A travelling column has a box-section spine inside thin sheet covers. This part ties the covers' lower ends to the spine. It carries no machine load, only a hand's push of about 100 N on the covers.

Datum: the centre of the spine's lower end face. The spine is 50.8 mm wide and 76.2 mm deep, with M4 threads in its end at ±12 mm across and ±33.3 mm front to back. The front cover's inner face is 86.9 mm ahead, and the left cover's is 47 mm to the left; the corner between them is bevelled by about 12 mm. The plate that carries the spine stands 62 mm to the right. The rear cover is 80 mm behind.

M4 cover screws arrive 4.8 mm below the datum: two from the front, at 12.1 mm left and 55.9 mm right, and one from the left, 60.9 mm behind. The base plate passes 19 mm below the datum. We need 200 a year.

Three screws enter from the sides, so the thickness must hold an edge thread. A 9.53 mm aluminium 6061-T6 plate leaves 2.8 mm on each side of an M4 hole and needs no bent tabs or nuts. It also leaves more than 9 mm above the base.

The outline is laser cut to follow the covers' inside, with a sloping front left corner. It stops 1 mm short of the plate on the right, and about 10 mm short of the rear cover.

Four countersunk M4 holes match the spine's end, so the screw heads lie flush underneath. The threads for the covers are blind, drilled and tapped from the front and left edges. A 100 N push lies in the plane of the plate, where it is stiffest, so strength doesn't decide anything here.

The part in FreeCAD (millimetres):

```python
"""Column sole, drawn where it stands in the machine: x runs right, y back and z up.
The brief's datum, the centre of the spine's lower end face, is at (56.1, 88.1, 33.53)."""

import FreeCAD as App
import Part
from FreeCAD import Vector

X, Y, Z = Vector(1, 0, 0), Vector(0, 1, 0), Vector(0, 0, 1)


def grid(along, across):
    return [(u, v) for u in (-along / 2, along / 2) for v in (-across / 2, across / 2)]


SKIN = 1.21
SHEET = 1.9
BOARD = 9.53
PITCH = {3: 0.5, 4: 0.7, 5: 0.8, 6: 1, 8: 1.25, 10: 1.5}
CLEAR = {3: 3.4, 4: 4.5, 5: 5.5, 6: 6.6, 8: 9}
RAIL_SHOULDER = 1.5
COLUMN_X = (6, 132)
COLUMN_Z = (17, 1150)
COLUMN_CORNER = 12
CAP_Z = COLUMN_Z[1] - SHEET
HEAD_Z, SOLE_Z = CAP_Z - BOARD, 24
SEAM_Y = 149
SPINE_X, SPINE_Y, SPINE_WALL = (30.7, 81.5), (50, 126.2), 9.525
SPINE_SEAT = SPINE_X[1] - RAIL_SHOULDER  # the milled face under the rails and spacers
SPACER = 38.1
SADDLE_X = SPINE_SEAT + SPACER


class Screws:
    """Like screws that point one way. A seat is where a head bears; way is the side that the heads are on."""

    def __init__(self, standard, d, length, way, seats):
        self.standard, self.d, self.length, self.way = standard, d, length, way
        self.seats = [Vector(*seat) for seat in seats]


BUTTON, SUNK = "ISO7380", "ISO10642"


def span(ends):
    return ends[1] - ends[0]


SPINE_ENDS = [(sum(SPINE_X) / 2 + u, sum(SPINE_Y) / 2 + v) for u, v in grid(24, span(SPINE_Y) - SPINE_WALL)]
SOLE_SCREWS = Screws(SUNK, 4, 20, -Z, [(x, y, SOLE_Z) for x, y in SPINE_ENDS])
SEAM_Z = (SOLE_Z + BOARD / 2, HEAD_Z + BOARD / 2)
SEAM_END_SCREWS = Screws(BUTTON, 4, 12, -X, [(COLUMN_X[0], SEAM_Y, z) for z in SEAM_Z])
FRONT_SCREWS = Screws(BUTTON, 4, 10, -Y, [(x, 0, SEAM_Z[0]) for x in (44, 112)])


def pad(ends, points):
    """Extrudes a sketch along z, from one end to the other."""
    corners = [Vector(x, y, ends[0]) for x, y in points]
    face = Part.Face(Part.makePolygon(corners + corners[:1]))
    return face.extrude(Z * span(ends))


def clearance(shape, s):
    """Clearance holes for these screws."""
    for seat in s.seats:
        shape = shape.cut(Part.makeCylinder(CLEAR[s.d] / 2, s.length + 1, seat + s.way, -s.way))
        if s.standard == SUNK:
            shape = shape.cut(Part.makeCone(2.24 * s.d / 2, 0, 1.12 * s.d, seat, -s.way))
    return shape


def blind_thread(shape, d, depth, way, seats):
    core, deep = round(d - PITCH[d], 1), depth + 2 * PITCH[d]
    for seat in seats:
        thread = Part.makeCylinder(d / 2, depth + 1, seat + way, -way)
        drill = Part.makeCylinder(core / 2, deep - depth, seat - way * depth, -way)
        tip = Part.makeCone(core / 2, 0, 0.3 * core, seat - way * deep, -way)
        shape = shape.cut(thread.multiFuse([drill, tip]))
    return shape


def blind(shape, s):
    """Blind threads, tapped two pitches past the screw's tip."""
    return blind_thread(shape, s.d, s.length + 2 * PITCH[s.d], s.way, s.seats)


INSIDE_X = COLUMN_X[0] + SKIN + SHEET
INSIDE_FRONT = [(INSIDE_X, COLUMN_CORNER + 1), (COLUMN_X[0] + COLUMN_CORNER + 3, SKIN)]

zs = (SOLE_Z, SOLE_Z + BOARD)
sole = pad(zs, [*INSIDE_FRONT, (SADDLE_X - 1, SKIN), (SADDLE_X - 1, 158), (INSIDE_X, 158)])
sole = clearance(sole, SOLE_SCREWS)
sole = blind(sole, FRONT_SCREWS)
sole = blind_thread(sole, 4, 14, SEAM_END_SCREWS.way, [SEAM_END_SCREWS.seats[0]])

result = sole
Part.show(result)
```
